- Purpose: keep the film of a spread pack from being pinched between a moving piston and its sleeve.
- Piston: 139 mm across, with a groove 4 mm wide and 131 mm across at its bottom. The groove begins 3 mm behind the piston's face.
- Sleeve: 140 mm bore, hard-anodised, with lead-ins to 141.8 mm at both mouths.
- Motion: 160 mm of slow travel each way per pack.
- Pressure: the film bears on the piston's face with up to 7.5 bar.
- Environment: near 1 °C in use, room temperature at rest. It is washed with the piston, and food may reach it if a pack leaks.
- Friction must stay low, since it is taken from the feed force.
- Needed: 300 a year.

The gap to close is only 0.5 mm round the piston, and the ring has to seal against film, not hold liquid. So one light lip is enough. It is 140.6 mm across, squeezed 0.3 mm per side, and only 0.5 mm wide, which keeps the friction down. Behind it the ring drops to 137.4 mm and stands 1.3 mm clear of the sleeve, so the lip has somewhere to give.

The lip lies near the front, where the film arrives. The ring fills the 4 mm groove.

Silicone stays soft in the cold and can be washed. To go on, the ring stretches from 131 to 139 mm, about 6%, which silicone takes easily. It is moulded in one piece, without a joint to catch the film. The section narrows on both sides of the lip, so a two-part mould can part there and open along the axis.

The model, in build123d:

```python
"""Wiper."""

from build123d import *

BORE = 140
WIPER_D = BORE - 9
WIPER_W = 4
WIPER_SQUEEZE = 0.3


def shape(*corners):
    """A flat polygon; a third number rounds its corner."""
    face = Face(Wire.make_polygon([c[:2] for c in corners]))
    for x, y, radius in (c for c in corners if len(c) > 2):
        face = face.fillet_2d(radius, [face.vertices().sort_by_distance((x, y, 0))[0]])
    return face if face.normal_at().Z > 0 else -face


def section(*corners):
    """Half the section of a turned piece, as (radius, z), from corners (diameter, z); a third number chamfers the corner."""
    points, out = [Vector(c[0] / 2, c[1]) for c in corners], []
    for k, (corner, p) in enumerate(zip(corners, points)):
        out += [p + (q - p).normalized() * corner[2] for q in (points[k - 1], points[(k + 1) % len(points)])] if len(corner) > 2 else [p]
    return [(round(p.X, 4), round(p.Y, 4)) for p in out]


WIPER = section((WIPER_D, 0), (BORE - 2, 0), *[(BORE + 2 * WIPER_SQUEEZE, z) for z in (0.5, 1)], (BORE - 2.6, 2.4), (BORE - 2.6, WIPER_W), (WIPER_D, WIPER_W))  # the lip is drawn into the sleeve that it presses on
half = WIPER

with BuildPart() as blank:
    with BuildSketch(Plane.XZ):
        add(shape(*half))
    revolve(axis=Axis.Z)

result = blank.part
```
